- Shows the electrical ratings of a trunking feed unit for as long as it is installed.
- It goes on a flat side of a PC-ABS cover. Free area: 90.5 mm long from the cover's front edge, where a warning label begins, and 55 mm high.
- Text block: 70 x 30 mm, to be read from a ladder.
- Indoors, wiped now and then, a few kelvin above room temperature.
- The cover slides past the fitter's hands whenever the unit is opened, so edges must not lift.
- 30,000 a year.

A 70 x 30 mm text block with a 4 mm margin all round makes a label of 78 x 38 mm. It fits the free area with 12.5 mm to spare lengthwise, so it can sit 12 mm back from the cover's front edge and ends 0.5 mm before the warning label.

I choose self-adhesive polyester film, 0.1 mm thick. It withstands wiping better than paper, and it is thin enough that a finger does not catch on its edge. The corners are rounded by 1.5 mm, because a sharp corner is the first place to peel.

Die cutting gives outline and radius in one stroke from the roll.

The part in build123d (millimetres):

```python
"""Rating label."""

from build123d import *

FILM = 0.1
RATING_SIZE = (78, 38, 1.5)


def label(w, h, r):
    with BuildPart() as film:
        with BuildSketch():
            RectangleRounded(w, h, r)
        extrude(amount=FILM)
    return film.part


result = label(*RATING_SIZE)
```
